This is the handle and frame of a thumb-operated micropipette. Heights are in mm from the lower face of its brass nut, on the plunger's axis.

- Brass nut: 12.5 across, 0 to 8, fixed for life.
- Counter: 18 across at its foot and 18.4 at its top, with a tail to 11.8 behind the axis, 6.6 wide at the foot and 7 at the top; stands on 8, its top plate from 28.2 to 29.7, read in front from 9 to 27.
- Setting wheel: 17.6 across, 16 high, its foot moving from 35 to 52.6; turned by thumb and finger. Its rubber ring, 2.5 cord on a 14.3 seat at mid-height, needs 10 to 15% squeeze.
- Ejector: 2.5 rod, 16.5 behind the axis, with a 9.7 button stem; its foot rests at 50 and stops after 7 of travel. A 5.8 spring round the rod stands on 8, and a clip stops the rod upward at 5. A collar 6.8 wide and 4.8 deep, from −29.5 to −5 at rest, moves with the rod.
- Below: an M17 × 1 nut clamps a 15.6 flange against an end face at −42.5. A sprung stop, 12.6 across, seats upward at −35 with up to 14 N. Between it and the brass nut works the plunger's return spring, 9 across, with a 9.7 collar on top.
- A finger carries the pipette against 40 N of thumb force.
- Grip at most 40 deep and 28 thick; wiped with ethanol.
- 50,000 a year.

All but the ejector and the counter's pinions line up on one axis, and the outside is a hand shape with windows. At 50,000 a year that is a moulding. PVDF stands the ethanol. The brass nut is moulded in at its full 12.5 mm, with a long core closing on each face.

Bores taper by 0.6° a side so that the cores draw, but a tapered bore would change the ring's squeeze with height. So the wheel's bore is opened to 19.2 mm, and three undrafted lands stand in at 18.7: (18.7 − 14.3) / 2 = 2.2 mm, or 12% squeeze. A flat in front balances two ridges behind.

Six ribs in the lower bore end at −35 and seat the sprung stop. Three ribs in the ejector's bore guide its spring and stop its button. Two side windows about 15 mm wide bare the wheel; at its highest about 8 mm of it still shows. The grip is 36 mm deep, with five shallow grooves a side, and a hook at the top rests on the finger.

CAD program (build123d, mm):

```python
"""Body.

Heights in the code run from the grip's lower face, 30 below the brass nut's; the last step moves the origin up to the nut's lower face. The front, with the hook, is at +x."""

import functools
import math
from build123d import *

DRAFT = math.tan(math.radians(0.6))
UP = (Align.CENTER, Align.CENTER, Align.MIN)
WINDOW_W, WINDOW_Z, WINDOW_R = 15, (65, 90.5), (1.5, 4.5)
GRIP = [(0, 0, 10.2, 20.7, 10), (22, 0, 10.5, 22.6, 10.6), (44, 0, 10.9, 24.2, 11), (WINDOW_Z[0], 0, 11.2, 24.7, 11.2)]
HEAD = [(80, 0, 11.2, 8.6, 11.2), (84.5, 1, 11.5, 9.6, 11.2), (88.5, 3, 12.8, 10.8, 11.3), (91.5, 5.5, 15.2, 11.2, 11.5, 2.3),
        (93.3, 8, 18.5, 11.2, 11.7, 2.4), (94.3, 9.5, 22.2, 11.2, 11.9, 2.5), (94.8, 10, 26, 11.2, 12, 2.5)]
HOUSING = [(67.5, 0, 5, 24.6, 7.7, 2.2, 3.4), (74, 0, 5, 24.4, 7.7, 2.2, 3.4), (81, 0, 5, 23.9, 7.7, 2.2, 3.4)]
SHOULDER = [HOUSING[-1], (84, 1, 5, 23.5, 7.7, 2.2, 3.4), (86.8, 3, 5, 22.9, 7.4, 2.2, 3.4), (88.5, 4, 5, 22, 6.3, 2.2, 3.4)]
RIM = [(97.2, 9, 26, 11.2, 12, 2.5), (98, 9, 25.7, 10.9, 11.7, 2.5), (98.3, 9, 25, 10.4, 11.1, 2.5)]
DISH = [(91, 4, 10.5, 8, 7.5), (96.5, 9, 21, 8, 8.5, 2.5), (100, 9, 23, 8.2, 9, 2.5)]  # hollow of the hook
FLUTES, FLUTE_Z, FLUTE_PITCH, FLUTE_R, FLUTE_DEPTH = 5, 8.5, 11.5, 2.2, 0.6
PANEL_X, PANEL_W, PANEL_Z, PANEL_DEPTH, BADGE_Z, BADGE_D = 2.5, 9, (17, 60), 0.4, 49.5, 12
SPIGOT_D = 17
SPIGOT_L = 12.5
CAGE_BORE, CAGE_Z, SPRING_BORE, THREAD_Z, INSERT_D = 13, -5, 12.6, 30, 12.5
SEAT_RIBS, SEAT_RIB_W, SEAT_BORE = 6, 1.3, 10.8
POCKET_D, POCKET_Z, SLOT_W, SLOT_X = 18.2, 38, 6.8, -11.8
INSERT_H = POCKET_Z - THREAD_Z
READ_W, READ_Z = 8, (39, 57)
HOLLOW_WALL, HOLLOW_R, HOLLOW_Z = (1.3, 1.5), 8.7, 35
TRACK_D, TRACK_BORE, TRACK_Z, LAND_R, LAND_ANGLE = 18.7, 19.2, 62, 3, 149
ROD_D = 2.5
EJECT_SPRING = (0.7, 5.8, 20, 57)
EJECT_X, EJECT_TRAVEL = -16.5, 7
EJECT_STEM_D = 9.6
EJECT_Z = 80


def drafted(d, z0, z1, x=0):
    """A round of diameter d at z0 that narrows toward z1."""
    return Solid.make_cone(d / 2, d / 2 - DRAFT * abs(z1 - z0), abs(z1 - z0), Plane((x, 0, z0), x_dir=(0, 1, 0), z_dir=(0, 0, z1 - z0)))


def egg_point(degrees, front, back, half, nose=2.2, tail=2.4):
    """A point of the handle's section, which is widest 1 behind the axis."""
    c, s = math.cos(math.radians(degrees)), math.sin(math.radians(degrees))
    power, reach = (nose, front + 1) if c > 0 else (tail, back - 1)
    r = (abs(c) ** power + abs(s) ** power) ** (-1 / power)
    return Vector(r * c * reach - 1, r * s * half)


def egg(z, tilt, front, back, half, *fullness, inset=0):
    halves = []
    for start, way, reach in ((-90, 1, front + 1), (90, -1, back - 1)):
        points = [egg_point(start + 15 * k, front - inset, back - inset, half - inset, *fullness) for k in range(13)]
        halves.append(Edge.make_spline(points, [(way * reach / 3.7, 0), (-way * reach / 3.7, 0)], parameters=list(range(13)), scale=False))
    return Pos(0, 0, z) * Rot(0, -tilt, 0) * Face(Wire(halves))


def lofted(rows, inset=0, ruled=False):
    return Solid.make_loft([egg(*row, inset=inset).outer_wire() for row in rows], ruled)


def grip_at(z):
    """Front, back and half thickness of the grip at a height."""
    a, b = next(pair for pair in zip(GRIP, GRIP[1:]) if z <= pair[1][0])
    return [u + (v - u) * (z - a[0]) / (b[0] - a[0]) for u, v in zip(a[2:], b[2:])]


def ring_track(top):
    """The bore round the thumbwheel clears the friction ring, so that no window's edge meets it.

    The ring rubs on three lands without draft: a flat in front balances two ridges behind."""
    with BuildPart() as track:
        add(drafted(TRACK_BORE + 2 * DRAFT * (top - TRACK_Z), top, TRACK_Z))
        with BuildSketch(Plane.XY.offset(TRACK_Z)):
            with Locations((TRACK_D / 2, 0)):
                Rectangle(2, 10, align=(Align.MIN, Align.CENTER))
            with Locations([Vector(TRACK_D / 2 + LAND_R, 0).rotate(Axis.Z, way * LAND_ANGLE) for way in (-1, 1)]):
                Circle(LAND_R)
        extrude(amount=top - TRACK_Z, mode=Mode.SUBTRACT)
    return track.part


@functools.cache
def upper_room():
    """What the upper core leaves: the pocket for counter and wheel, the hollow of the hook, and the ejector's bore."""
    top, stop = DISH[-1][0] + 4, EJECT_Z - EJECT_TRAVEL
    with BuildPart() as room:
        add(drafted(EJECT_STEM_D + 0.65, top, POCKET_Z, EJECT_X))
        with BuildSketch(Plane.XY.offset(POCKET_Z)):  # three ribs guide the spring and stop the button
            with Locations((EJECT_X, 0)), PolarLocations(EJECT_SPRING[1] / 2 + 2.4, 3, 90, 270):
                Rectangle(4.2, 2)
        extrude(amount=stop - POCKET_Z, taper=math.degrees(DRAFT), mode=Mode.SUBTRACT)
        add([drafted(POCKET_D + 2 * DRAFT * (TRACK_Z - POCKET_Z), TRACK_Z, POCKET_Z), ring_track(top)])
        with BuildSketch(Plane.XY.offset(POCKET_Z)):
            Rectangle(1.4 - SLOT_X, SLOT_W, align=(Align.MAX, Align.CENTER))
        extrude(amount=top - POCKET_Z, taper=-math.degrees(DRAFT))
        add(lofted(DISH, ruled=True))
    return room.part


def hollow(z):
    """The plan of the hollow round the ejector rod."""
    with BuildSketch() as plan:
        front, back, half = grip_at(0)
        add(egg(0, 0, front, back - HOLLOW_WALL[0], half - HOLLOW_WALL[1], inset=DRAFT * z))
        Circle(HOLLOW_R + DRAFT * z, mode=Mode.SUBTRACT)
        split(bisect_by=Plane.YZ.offset(-5.5 - DRAFT * z), keep=Keep.BOTTOM)
    return Pos(0, 0, z) * plan.face()


@functools.cache
def lower_room():
    """What the lower core leaves: the spring bore, and the hollow and guide of the ejector rod."""
    with BuildPart() as room:
        add([drafted(CAGE_BORE, -SPIGOT_L, CAGE_Z), drafted(SPRING_BORE, CAGE_Z, THREAD_Z)])
        with BuildSketch(Plane.XY.offset(CAGE_Z)):  # these ribs guide the return spring, and their ends seat the sprung stop
            with PolarLocations(SEAT_BORE / 2, SEAT_RIBS, 180 / SEAT_RIBS):
                Rectangle(2, SEAT_RIB_W, align=(Align.MIN, Align.CENTER))
        extrude(amount=THREAD_Z - CAGE_Z, taper=-math.degrees(DRAFT), mode=Mode.SUBTRACT)
        loft([hollow(0), hollow(HOLLOW_Z)], ruled=True)
        add([Pos(0, y) * drafted(2.8, HOLLOW_Z, WINDOW_Z[0] - 0.5, -11.3) for y in (-5.6, 5.6)])  # core out the flanks
        add(drafted(ROD_D + 0.3, HOLLOW_Z, POCKET_Z, EJECT_X))
    return room.part


def reading_window():
    """The opening in front of the dials, with a pointer on its lower edge."""
    z0, z1 = READ_Z
    with BuildSketch(Plane.YZ.offset(POCKET_D / 2 - 2)) as opening:
        with Locations((0, (z0 + z1) / 2)):
            RectangleRounded(READ_W, z1 - z0, 0.5)
        Polygon((-0.8, z0), (0.8, z0), (0, z0 + 1), align=None, mode=Mode.SUBTRACT)
    return extrude(opening.sketch, 6, mode=Mode.PRIVATE)


def flute(z):
    """One groove of the grip; it runs out at both ends."""
    path = []
    for degrees, depth in ((88, -0.3), (102, FLUTE_DEPTH), (120, FLUTE_DEPTH), (140, FLUTE_DEPTH), (163, -0.3)):
        a, b = (egg_point(degrees + d, *grip_at(z)) for d in (0, 0.1))
        path.append(a + (b - a).cross(Vector(0, 0, 1)).normalized() * (FLUTE_R - depth) + Vector(0, 0, z))
    edge = Edge.make_spline(path)
    return Solid.sweep(Face(Wire.make_circle(FLUTE_R, Plane(edge @ 0, z_dir=edge % 0, x_dir=(0, 0, 1)))), Wire([edge]))


@functools.cache
def make_body():
    with BuildPart() as panel:
        with BuildSketch(Plane.XZ):
            with Locations((PANEL_X, sum(PANEL_Z) / 2)):
                Rectangle(PANEL_W, PANEL_Z[1] - PANEL_Z[0])
            with Locations((PANEL_X, BADGE_Z)):
                Circle(BADGE_D / 2)
        extrude(amount=15, both=True)
        add(lofted(GRIP, PANEL_DEPTH), mode=Mode.SUBTRACT)
    with BuildPart() as housing:  # slim, so that the thumb reaches the wheel
        add([lofted([GRIP[-1], HOUSING[0]]), lofted(HOUSING), lofted(SHOULDER)])
        split(bisect_by=Plane.YZ.offset(WINDOW_R[0] + 1 - WINDOW_W / 2), keep=Keep.BOTTOM)
    with BuildPart() as body:
        add([lofted(GRIP), lofted(HEAD), lofted([HEAD[-1], RIM[0]]), lofted(RIM)])
        extrude(egg(*HEAD[0]), HEAD[0][0] - WINDOW_Z[0], dir=(0, 0, -1))
        add(housing.part)
        with BuildSketch(Plane.XZ) as window:
            with Locations((0, sum(WINDOW_Z) / 2)):
                Rectangle(WINDOW_W - 0.2, WINDOW_Z[1] - WINDOW_Z[0])
            fillet(window.vertices().group_by(Axis.Y)[0], WINDOW_R[0])
            fillet(window.vertices().group_by(Axis.Y)[-1], WINDOW_R[1])
        extrude(amount=15, both=True, taper=-1, mode=Mode.SUBTRACT)
        add(panel.part, mode=Mode.SUBTRACT)
        flutes = [flute(FLUTE_Z + k * FLUTE_PITCH) for k in range(FLUTES)]
        add(flutes + [f.mirror(Plane.XZ) for f in flutes], mode=Mode.SUBTRACT)
        extrude(Face(Wire.make_circle(SPIGOT_D / 2)), -SPIGOT_L)
        add([upper_room(), lower_room(), reading_window()], mode=Mode.SUBTRACT)
        with Locations((0, 0, THREAD_Z)):
            Cylinder(INSERT_D / 2, INSERT_H, align=UP, mode=Mode.SUBTRACT)
    return body.part.translate((0, 0, -THREAD_Z), transform=True)  # its datum is the insert's seat, toward which it shrinks in the mould


result = make_body()
```
